Loose caps slide into a parts feeder down a sloping chute, which hangs behind a level cross bar. One strap on each side of the chute holds it. Sizes are from the machine's centreline and the bar's rear edge.

- **Bar:** 25 mm thick. Its rear edge has M6 threads at mid-thickness, 180 and 200 mm to each side.
- **Chute:** 2 mm stainless, with upright sides 160 mm from the centreline. Level with the threads, each side runs from 288 to 345 mm behind the bar.
- **Room above:** a hinge leaf lies 12.5 mm above the threads' centres.
- **Load:** the chute weighs 2.3 kg, and a jam could leave 4 kg of caps in it. Each strap then carries 31 N, 280 mm behind the bar.
- **Hall:** dry; no paint or rust near the caps.

Two per machine make 120 a year.

Each strap is a bracket that reaches back from the bar to the chute's side. I cut it from 5 mm stainless 304, 24 mm wide, and fold it once into an L. The long leg, 335 mm, stands on edge and overlaps the chute's side, where it is welded. The foot, 52 mm, turns outward to the two threads, clear of the chute.

On edge the leg is stiff: 31 x 280/(5 x 24²/6) = 18 MPa. The same moment twists the foot between the fold and the first screw, which is the weakest place: 8,680/(0.29 x 24 x 5²) = 50 MPa in shear. That is safe in 304.

The 24 mm width leaves 0.5 mm under the hinge leaf. Both 6.6 mm holes lie on the strap's middle line, so the same piece, turned over, fits the other side.

CAD program (FreeCAD, mm):

```python
"""Chute strap. x runs outward from the chute's side, 160 mm from the machine's centreline; y runs back from the bar's rear edge; z is 0 level with the threads."""

import math
import FreeCAD as App
import Part
from FreeCAD import Vector

STRAP_H = 24
STRAP_T = 5
STRAP_BEND = 6.5
STRAP_L = 335
STRAP_FOOT = 52
STRAP_FOOT_XS = (20, 40)
Y = Vector(0, 1, 0)
CLEAR = {4: 4.5, 5: 5.5, 6: 6.6, 8: 9, 10: 11, 12: 13.5, 16: 17.5, 20: 22}


def folded(foot, height, t, r, z):
    """The section, at height z, of an L of sheet of thickness t, with a bend of inside radius r."""
    c = r + t  # centre of the bend, in x and y
    outer = c - (r + t) * math.sqrt(0.5)
    inner = c - r * math.sqrt(0.5)
    edges = [
        Part.makeLine(Vector(foot, 0, z), Vector(c, 0, z)),
        Part.Arc(Vector(c, 0, z), Vector(outer, outer, z), Vector(0, c, z)).toShape(),
        Part.makeLine(Vector(0, c, z), Vector(0, height, z)),
        Part.makeLine(Vector(0, height, z), Vector(t, height, z)),
        Part.makeLine(Vector(t, height, z), Vector(t, c, z)),
        Part.Arc(Vector(t, c, z), Vector(inner, inner, z), Vector(c, t, z)).toShape(),
        Part.makeLine(Vector(c, t, z), Vector(foot, t, z)),
        Part.makeLine(Vector(foot, t, z), Vector(foot, 0, z)),
    ]
    return Part.Face(Part.Wire(edges))


section = folded(STRAP_FOOT, STRAP_L, STRAP_T, STRAP_BEND, -STRAP_H / 2)
strap = section.extrude(Vector(0, 0, STRAP_H))
for x in STRAP_FOOT_XS:
    strap = strap.cut(Part.makeCylinder(CLEAR[6] / 2, STRAP_T, Vector(x, 0, 0), Y))

result = strap
Part.show(result)
```
